- Shuts the filler of a drone's pesticide tank; opened many times a day in wet gloves.
- Datum: the neck's axis and rim. The neck is 84 mm outside with a 2.3 mm wall.
- Its thread has three starts with 18 mm lead. The beads reach 88 mm across and climb from 9.5 to 2.5 mm below the rim.
- A soft sealing ring, 3 mm thick, sits in the cap and is pressed to 2 mm on the rim.
- An umbrella valve, 13 mm across with a 2 mm stem, must let air in as the pumps draw up to 6 L/min.
- The nearest neighbour is 75 mm from the axis.
- Sun, pesticide, splashing liquid.
- 10,000 a year.

Gloved hands need a large cap, so it is 126 mm across, with a round shoulder and 12 grip ribs that bring it to 130 mm. That stays inside the 75 mm radius. I mould it in PP, which stands pesticide.

A solid cap that wide would sink and warp. It is a 2.2 mm dome with an inner ring moulded under its top, bored 88.6 mm to clear the thread. The ring carries three lugs, 8 mm wide, which run under the three beads. With 18 mm lead, the last millimetre of squeeze on the seal takes 20 degrees of turn.

Lugs inside a ring would normally need an unscrewing core. Here the mould reaches their tops through three windows in the cap's top, so it opens straight. The windows lie over the seal's outer edge and leave it backed over the inner 1.8 mm of the rim.

Three 2 mm holes in the middle take the valve's stem and its air.

The part in CadQuery (millimetres):

```python
"""Tank cap. Its heights count from the underside of its top, which lies 2 mm above the neck's rim when shut.
NECK_TOP, BEAD_Z and LID_Z are heights on the whole drone."""

from math import radians, tan
import cadquery as cq

NECK_D = 84
NECK_TOP = 615
NECK_STARTS = (15, 135, 255)
BEAD_Z = NECK_TOP - 7
GASKET_SHUT = 2


def lean(height, angle):
    return abs(height) * tan(radians(angle))


def turned(*corners):
    """Revolves a half section of (radius, height) corners."""
    return cq.Workplane("XZ").polyline(corners).close().revolve(360, (0, 0), (0, 1))


def block(x, width, start, end, taper):
    """A block between two values of x, centred on y = 0, that narrows from start toward end."""
    plane = cq.Plane((sum(x) / 2, 0, start), (1, 0, 0), (0, 0, 1 if end > start else -1))
    return cq.Workplane(plane).rect(x[1] - x[0], width).extrude(abs(end - start), taper=taper)


LID_D, LID_ROUND, LID_RIBS = 126, 20, 12
LID_WALL, LID_H, LID_BORE, LID_Z = 2.2, 22, NECK_D + 4.6, NECK_TOP + GASKET_SHUT
LUG_R, LUG_TOP, LUG_ANGLES = NECK_D / 2 + 0.3, BEAD_Z - LID_Z, [start + 25 for start in NECK_STARTS]


def lid_dome(inset=0):
    """The cap as one solid: flat on top, with a wide round shoulder."""
    r, top = LID_D / 2 - inset, LID_WALL - inset
    dome = turned((0, -LID_H), (r, -LID_H), (r - lean(LID_H + top, 6), top), (0, top))
    return dome.faces(">Z").edges().fillet(LID_ROUND - inset)


r = LID_BORE / 2
grip = block((r + 4, LID_D), 2.4 + 2 * lean(LID_H + LID_WALL, 1), -LID_H, LID_WALL, 1).intersect(
    turned((0, -LID_H), (LID_D / 2 + 2, -LID_H), (LID_D / 2 + 0.5, -3), (0, -3))
    .faces(">Z").edges().fillet(11)
)

room = lid_dome(LID_WALL).cut(
    turned((r + 0.4, -LID_H), (r + LID_WALL, -LID_H), (r + LID_WALL + 0.4, 1), (r, 1))
)
room = room.edges().filter(lambda e: e.Center().z > -1 and e.BoundingBox().xmin < -r).fillet(0.5)

cap = lid_dome()
for i in range(LID_RIBS):
    cap = cap.union(grip.rotate((0, 0, 0), (0, 0, 1), (180 + 360 * i) / LID_RIBS))
cap = cap.cut(room)

# the vent valve's stem, and its air
cap = cap.cut(cq.Workplane("XY").pushPoints([(x, 0) for x in (-4, 0, 4)]).circle(1).extrude(LID_WALL))

lug = block((LUG_R, r + 1), 8, LUG_TOP, LUG_TOP - 2.4, 2)
for angle in LUG_ANGLES:
    cap = cap.union(lug.rotate((0, 0, 0), (0, 0, 1), angle))

# Over the gasket's outer edge: the mould reaches the lugs through them.
lug_window = block((LUG_R - 1, r + 1.2), 10.2, LID_WALL + 1, LUG_TOP, 3.2)
for angle in LUG_ANGLES:
    cap = cap.cut(lug_window.rotate((0, 0, 0), (0, 0, 1), angle))

result = cap
```
